- Closes a sputtering chamber (7 Pa inside), swings open by hand, and carries the cathode.
- Datum (mm): chamber axis, sealing plane at z 0; y to the rear.
- Rubber gasket below: bore 120, outside 133, on a glass tube of 120/128. Atmosphere presses with 1.15 kN. The lid must find the gasket's bore as it swings down.
- Inside, at z −4: an earthed steel shield, 112 across, M3 at y ±20. The cathode's insulator seats there, 24 across; its 9.8 sleeve passes up through the lid, sealed by an 11 × 1.5 O-ring.
- Two 5 mm ceramic pins at x ±11.5 enter up to z 1.1 and take 3 N m when the target is changed.
- Outside, at z 7: hinge arm on M4 at y ±30; earth wire, M3 at (9.5, 16); lead clip, M3 at (−7.5, 53).
- 200 a year.

Light to lift, tight and earthed: I turn the lid from 6061 bar and anodise it black, leaving threads, earth-lug seat and inner face bare so that the shield is earthed through them.

**Thickness.** Over the gasket it is 7 mm. A plain disc of that thickness on the 124 mm circle would see 1.24 × 0.1013 × 62² / 7² = 10 MPa. The middle is 11 mm, because the arm's blind M4 holes are 9 mm deep and would break through 7 mm into the vacuum.

**Seal.** The face is fine-turned to Ra 0.8. Outside 130 mm the rim is set back by 0.5 mm, so the lid presses where the glass stands. The boss tapers from 115 to 112 mm, which guides it into the 120 mm bore.

**Cathode.** The 10 mm hole has a recess 1.15 mm deep, which squeezes the 1.5 mm O-ring by 23%. The pin holes are 5.1 mm wide and 6 mm deep. The pins share the torque at 3,000 / 23 = 130 N each.

CAD program (build123d, mm):

```python
"""Lid. Its tapered boss finds the gasket's bore as it swings down. The boss's face stays bare, to earth the shield.

Here z = 0 is the boss's face, 4 mm below the brief's datum, the sealing plane.
"""

from collections import namedtuple
from build123d import *

ON_PLANE = (Align.CENTER, Align.CENTER, Align.MIN)
PITCH = {2: 0.4, 3: 0.5, 4: 0.7, 5: 0.8, 6: 1.0}
DRILL_POINT = 0.3  # length of the 118 degree point, in diameters
CORD = 1.5
GROOVE_DEPTH = 1.15
Tap = namedtuple("Tap", "d pitch depth drilled")  # a blind tapped hole
SIDES = (-1, 1)
PLATE_D, PLATE_T = 138, 7
BOSS_D = 115
LID_T = 11
LAND_D, LAND_H = 130, 0.5  # the lid's raised sealing face
LINER_D = 112
SHIELD_SCREWS = [(0, s * 20) for s in SIDES]
FEED_HOLE = 10
KEY_SEAT = 5.1
KEY_DEPTH = 6
KEYS = [(s * 11.5, 0) for s in SIDES]
SMALL_RING = 11
ARM_SCREWS = [(0, s * 30) for s in SIDES]
ARM_TAP = Tap(4, PITCH[4], 6.5, 8)
LEAD_TAP = Tap(3, PITCH[3], 6, 7.5)
LID_EARTH = (9.5, 16)
LID_CLIP = (-7.5, 53)


def half_section(*points):
    """The outline of a turned piece, as (radius, z) corners."""
    with BuildSketch(Plane.XZ) as section:
        Polygon(*points, align=None)
    return section.sketch


def tapping(tap, point=DRILL_POINT):
    """A blind tapped hole with its drill's point, down from z = 0."""
    major, core = tap.d / 2, (tap.d - tap.pitch) / 2
    with BuildPart() as hole:
        revolve(half_section((0, 0), (major, 0), (major, -tap.depth), (core, -tap.depth), (core, -tap.drilled), (0, -tap.drilled - 2 * point * core)))
    return hole.part


def gland(bore):
    """The radius of the recess for an O-ring of that bore."""
    return bore / 2 + CORD + 0.1


rim, land, seal = PLATE_D / 2, LAND_D / 2, LID_T - PLATE_T
edge = seal + LAND_H
with BuildPart() as lid:
    revolve(half_section((FEED_HOLE / 2, 0), (LINER_D / 2, 0), (BOSS_D / 2, seal), (land, seal), (land + LAND_H, edge), (rim - 0.5, edge),
                         (rim, edge + 0.5), (rim, LID_T - 0.5), (rim - 0.5, LID_T), (FEED_HOLE / 2, LID_T)))
    Cylinder(gland(SMALL_RING), GROOVE_DEPTH, align=ON_PLANE, mode=Mode.SUBTRACT)
    with Locations(KEYS):
        Cylinder(KEY_SEAT / 2, KEY_DEPTH, align=ON_PLANE, mode=Mode.SUBTRACT)
    with Locations(SHIELD_SCREWS):
        add(tapping(LEAD_TAP), rotation=(180, 0, 0), mode=Mode.SUBTRACT)
    with Locations((0, 0, LID_T)):
        with Locations(ARM_SCREWS):
            add(tapping(ARM_TAP), mode=Mode.SUBTRACT)
        with Locations(LID_EARTH, LID_CLIP):
            add(tapping(LEAD_TAP), mode=Mode.SUBTRACT)

result = lid.part
```
